Inside a drone's body, the flight controller has to sit level above the live power board. Please design the plate that carries it.

Datum: the centre of the board, x to the tail. Four M3 posts, 12 mm tall, rise from the board at (±16, ±44) mm. The controller measures 58 mm along x, 39 mm along y and 13 mm high, and weighs 55 g. It is stuck down on four damping pads, 16 x 12 mm, and its plugs go in from both y sides. Two battery leads, 7.8 mm thick, rise past the plate at (-43, ±16) mm and must not rub on it. Connectors on the board are 8.2 mm tall.

The board carries 44 V. Hard landings give 3 g, which is under 2 N here. One per craft, 200 a year.

The plate lies over live 44 V contacts, so it should be an insulator. Phenolic laminate is one, and stays flat. I rout it from 2 mm sheet; with under 2 N to carry, that is ample.

It is 66 mm along x. This gives the 58 mm controller a 4 mm margin at each end, and leaves 6 mm between the plate's edge and the battery leads. Along y it is 98 mm, which puts 5 mm of material beyond the centres of the post holes. The four holes are 3.4 mm, for M3 screws from above.

The corners carry nothing, so I cut them off, by 12 mm along x and 26 mm along y, and round what remains to 5 mm. The top is left plain for the damping pads to stick to. On the 12 mm posts, the plate clears the board's connectors by 3.8 mm.

The part in CadQuery (millimetres):

```python
"""Deck. Carries the flight controller over the power board."""

import cadquery as cq

CLEAR = {3: 3.4, 4: 4.5, 5: 5.5, 6: 6.6}
PDB_POSTS = (32, 88)
DECK_SIZE = (66, 98)
DECK_CUT = (12, 26)
DECK_T = 2


def grid_of(dx, dy, at=(0, 0)):
    return [(at[0] + i * dx / 2, at[1] + j * dy / 2) for i in (-1, 1) for j in (-1, 1)]


PDB_HOLES = grid_of(*PDB_POSTS)

half = [(DECK_SIZE[0] / 2 - DECK_CUT[0], -DECK_SIZE[1] / 2), (DECK_SIZE[0] / 2, DECK_CUT[1] - DECK_SIZE[1] / 2),
        (DECK_SIZE[0] / 2, DECK_SIZE[1] / 2 - DECK_CUT[1]), (DECK_SIZE[0] / 2 - DECK_CUT[0], DECK_SIZE[1] / 2)]

result = (
    cq.Workplane("XY")
    .polyline(half + [(-x, -y) for x, y in half])
    .close()
    .extrude(DECK_T)
    .edges("|Z")
    .fillet(5)
    .faces(">Z")
    .workplane(origin=(0, 0, DECK_T))
    .pushPoints(PDB_HOLES)
    .hole(CLEAR[3])
)
```
